Upper link of a small truck's wheel suspension. The same part must serve all four corners, so 40,000 are needed a year.

Datum: the inner pivot's axis; the outer pivot is parallel to it, 34 mm away.
- Inner end: it swings between two ears of the gear case, 10.3 mm apart, on a 1.95 mm pin that the ears hold.
- Outer end: it holds a 14 mm screw pin, 1.95 mm thick, with a 2.3 mm thread 4.5 mm long under its head. On that pin swings the wheel carrier's ear, 4 mm wide.
- Motion: about 11° down and 25° up from rest.
- At full lock the wheel's rim passes close to the long edges of the outer end.
- Load: 70 N of compression between the pivots, when the truck lands on one wheel.
- Dust, grit and knocks; no lubrication.

Compression is small, so pivots and clearances shape this arm. It is injection-moulded in glass-filled nylon, 5.5 mm high and symmetric about both middle planes, so it fits left, right, front and rear.

The inner end is 10 mm wide, with 0.15 mm of play a side, and turns on its pin in a 2.05 mm hole. The outer end is a fork 14 mm wide with a gap of 4.3 mm. Its holes are 2.0 mm, and each cheek is 4.85 mm thick, so the pin's whole thread bites in one of them. Lead-ins at the fork's mouth guide the carrier's ear in.

Pockets from above and below leave a 1.4 mm web between 1.8 mm side walls, which keeps the plastic even there as it cools. That section has 54.8 − 26.3 = 28.5 mm², so 70 N gives 2.5 MPa. The fork's cheeks stay solid, 4.85 mm thick, and cool last. The wall that joins them is 2 mm thick and freezes first, so each cheek needs its own gate, behind its pin hole and cut flush, to be packed against sinks and voids.

The fork's long edges are bevelled by 1.6 × 1.2 mm to let the rim pass. The mould parts at half height, and pins from two slides form the pivot holes. Without draft, the flanks, the pockets and the fork's gap would drag on the steel as the arm is ejected, so they have 0.7°: away from half height the flanks lean in, and the pockets and the gap widen; that moves no face by more than 0.04 mm, thins the walls beside the pockets by 0.06 mm at most and takes nothing from the play.

CAD program (FreeCAD, mm):

```python
"""Upper arm."""

import math

import FreeCAD as App
import Part
from FreeCAD import Vector

DRAFT = 0.7  # on moulded walls
PLAY = 0.15  # end play of moulded pivots, a side
LEAD = 0.3  # lead-in chamfers
UPPER_ARM = 34
ARM_H = 5.5
UPPER_W = 10
EAR_W = 4
SHORT_FORK = 14
PIN_HOLE = 2
PIN_RUN = 2.05
UPPER_ARM_HOLES = [(0, PIN_RUN, UPPER_W), (UPPER_ARM, PIN_HOLE, SHORT_FORK)]

Y = Vector(0, 1, 0)
Z = Vector(0, 0, 1)


def polygon(points):
    return Part.makePolygon(points + points[:1])


def inset(points, distance):
    """The corners of a clockwise polygon, its sides moved inward."""
    moved = []
    for i, p in enumerate(points):
        before = (p - points[i - 1]).normalize().cross(Z)
        after = (points(i + 1) if callable(points) else points[(i + 1) % len(points)]) - p
        after = after.normalize().cross(Z)
        moved.append(p + (before + after) * (distance / (1 + before.dot(after))))
    return moved


def mirrored(half):
    """The corners of a shape that is symmetric about its second axis."""
    return half + [(-p[0], *p[1:]) for p in half[::-1] if p[0]]


def mirrored_across(half):
    """The same about its first axis."""
    return half + [(p[0], -p[1], *p[2:]) for p in half[::-1] if p[1]]


def rectangle(a0, a1, b0, b1, r):
    """The outline of a rectangle with round corners, in XY."""
    centres = [(a1 - r, b1 - r), (a0 + r, b1 - r), (a0 + r, b0 + r), (a1 - r, b0 + r)]
    arcs = [Part.makeCircle(r, Vector(a, b, 0), Z, 90 * i, 90 * i + 90) for i, (a, b) in enumerate(centres)]
    edges = []
    for arc, following in zip(arcs, arcs[1:] + arcs[:1]):
        edges += [arc, Part.makeLine(arc.Vertexes[-1].Point, following.Vertexes[0].Point)]
    return Part.Wire(edges)


def pin_hole(d, length, x=0):
    """A hole along y, with a lead-in at both ends."""
    end = length / 2 + 0.2
    hole = Part.makeCylinder(d / 2, 2 * end, Vector(x, -end, 0), Y)
    mouths = [Part.makeCone(d / 2 + LEAD + 0.2, d / 2, LEAD + 0.2, Vector(x, s * end, 0), Y * -s) for s in BOTH]
    return hole.multiFuse(mouths)


def fork_mouth(face, tip, way):
    """Corners of a fork's inner face at its tip, which points that way along x: a lead-in for what lies between."""
    return [(tip - way * 1.2, face), (tip + way, face + 1.1)]


BOTH = (-1, 1)

root, wide, ear, half = UPPER_W / 2, SHORT_FORK / 2, EAR_W / 2 + PLAY, ARM_H / 2
slope = half * math.tan(math.radians(DRAFT))
plan = [(-half - 1, root), (UPPER_ARM - 12, root), (UPPER_ARM - 3, wide), (UPPER_ARM + half + 1, wide), *fork_mouth(ear, UPPER_ARM + half, 1)[::-1], (UPPER_ARM - 5, ear)]

# the mould parts at half height
middle = [Vector(x, y, 0) for x, y in mirrored_across(plan)]
faces = []
for s in BOTH:
    rim = [p + Z * (s * half) for p in inset(middle, slope)]
    faces.append(Part.Face(polygon(rim)))
    for i in range(len(middle)):
        faces.append(Part.Face(polygon([middle[i - 1], middle[i], rim[i], rim[i - 1]])))
arm = Part.makeSolid(Part.makeShell(faces))

side = rectangle(-half, UPPER_ARM + half, -half - 0.01, half + 0.01, half - 0.05)
side = side.rotated(Vector(0, 0, 0), Vector(1, 0, 0), 90).translated(Vector(0, -SHORT_FORK, 0))
arm = arm.common(Part.Face(side).extrude(Vector(0, 2 * SHORT_FORK, 0)))

chamfered = mirrored([(wide - 2, -half - 0.3), (wide + 0.4, 1.5 - half), (wide + 0.4, half - 1.5), (wide - 2, half + 0.3)])  # 1.6 x 1.2 off the long edges: the rim passes at full lock
section = Part.Face(polygon([Vector(-half - 1, y, z) for y, z in chamfered]))
arm = arm.common(section.extrude(Vector(UPPER_ARM + ARM_H + 2, 0, 0)))

for s in BOTH:
    for x0, x1 in ((3, 14.2), (15.8, UPPER_ARM - 7)):
        floor = rectangle(x0, x1, -3.2, 3.2, 1).translated(Z * (s * 0.7))
        mouth = rectangle(x0 - slope, x1 + slope, -3.2 - slope, 3.2 + slope, 1 + slope).translated(Z * (s * (0.7 + half)))
        arm = arm.cut(Part.makeLoft([floor, mouth], True, True))
for x, d, length in UPPER_ARM_HOLES:
    arm = arm.cut(pin_hole(d, length, x))

result = arm.removeSplitter()
Part.show(result)
```
